The drone's tank sits on cross tubes, and four hangers tie it to the legs so that it can't lift or shift. Please design the hanger; the leg is pushed up through it once it is on the tank.

Datum: the leg's axis, at the level of the tank's threaded seat. The leg is an 18 mm phenolic tube. The seat faces up the leg, with an M4 insert whose axis is parallel to the leg and 27 mm inward. The seat lies in a recess 34 mm wide that ends 37 mm inward; elsewhere the tank's flank begins 15 mm inward. An M4 x 30 screw is in our stores.

Allow 110 N along the leg at the insert, which is a quarter of the tank's load, doubled for landing. Crop chemicals get everywhere. Yearly need: 1,200.

A slit ring round the leg, a web and a small boss do the job, all in one section, so I mill it from 6061-T6 flat bar and anodise it.

The ring is 24 mm across and clears the tank's flank by 3 mm. Its bore is 18.1 mm: the leg slides through freely, and two M3 screws in a pair of ears, 9 mm across, then close it. The ears point sideways, along the tank's flank.

The boss is 10 mm across, 27 mm from the leg's axis, and fits the recess easily. The hanger is 24 mm long, which leaves 6 mm of the M4 x 30 screw for the insert and gives room for two pinch screws.

The web is 5 mm thick. The load bends it along its 24 mm depth: 110 x 27 / 480 mm³ = 6 MPa. Inside corners have 3.2 mm radii for the cutter.

The model, in FreeCAD:

```python
"""Tank hanger."""

import FreeCAD as App
import Part
from FreeCAD import Vector

M3_CLEAR, M4_CLEAR = 3.4, 4.5
LEAD_IN, SOCKET_PLAY = 0.5, 0.1  # slit sockets are bored so much over their bought tubes
SLIT = 1.5
LEG_D = 18
KEEL_T, KEEL_X, KEEL_SCREW_X = 9, 19.5, 15.5
HANGER_L = 24
HANGER_D = 24
HANGER_REACH = 27
HANGER_BOSS_D = 10
HANGER_SCREWS = (5, 19)
CLIP_R = 3.2  # the section's inside corners


def rod(diameter, length, at=(0, 0, 0), along=(0, 0, 1), lead_in=0):
    """A drill's or a bore's room, from `at` along a direction, with a chamfer at its mouth."""
    hole = Part.makeCylinder(diameter / 2, length, Vector(*at), Vector(*along))
    if lead_in:
        hole = hole.fuse(Part.makeCone(diameter / 2 + lead_in, diameter / 2, lead_in, Vector(*at), Vector(*along)))
    return hole


def keel_screw(x, z):
    """The holes for a pinch screw along +y: clear in the first ear, M3 in the second."""
    clear = rod(M3_CLEAR, KEEL_T, (x, 0, z), (0, -1, 0))
    thread = rod(3, KEEL_T, (x, 0, z), (0, 1, 0))
    return [clear, thread]


hanger = Part.makeCylinder(HANGER_D / 2, HANGER_L).multiFuse([
    Part.makeCylinder(HANGER_BOSS_D / 2, HANGER_L, Vector(0, HANGER_REACH, 0)),
    Part.makeBox(5, HANGER_REACH, HANGER_L, Vector(-2.5, 0, 0)),
    Part.makeBox(KEEL_X, KEEL_T, HANGER_L, Vector(-KEEL_X, -KEEL_T / 2, 0)),
]).removeSplitter()

corners = []
for e in hanger.Edges:
    c = e.CenterOfMass
    upright = abs(c.z - HANGER_L / 2) < 0.01
    if upright and (abs(abs(c.x) - 2.5) < 0.01 or -HANGER_D / 2 < c.x < -LEG_D / 2):
        corners.append(e)
hanger = hanger.makeFillet(CLIP_R, corners)

hanger = hanger.cut(rod(M4_CLEAR, HANGER_L, (0, HANGER_REACH, 0)))
hanger = hanger.cut(rod(LEG_D + SOCKET_PLAY, HANGER_L, lead_in=LEAD_IN))
hanger = hanger.cut(Part.makeBox(2 * KEEL_X, SLIT, HANGER_L, Vector(-2 * KEEL_X, -SLIT / 2, 0)))
for z in HANGER_SCREWS:
    for hole in keel_screw(-KEEL_SCREW_X, z):
        hanger = hanger.cut(hole)

result = hanger.removeSplitter()
Part.show(result)
```
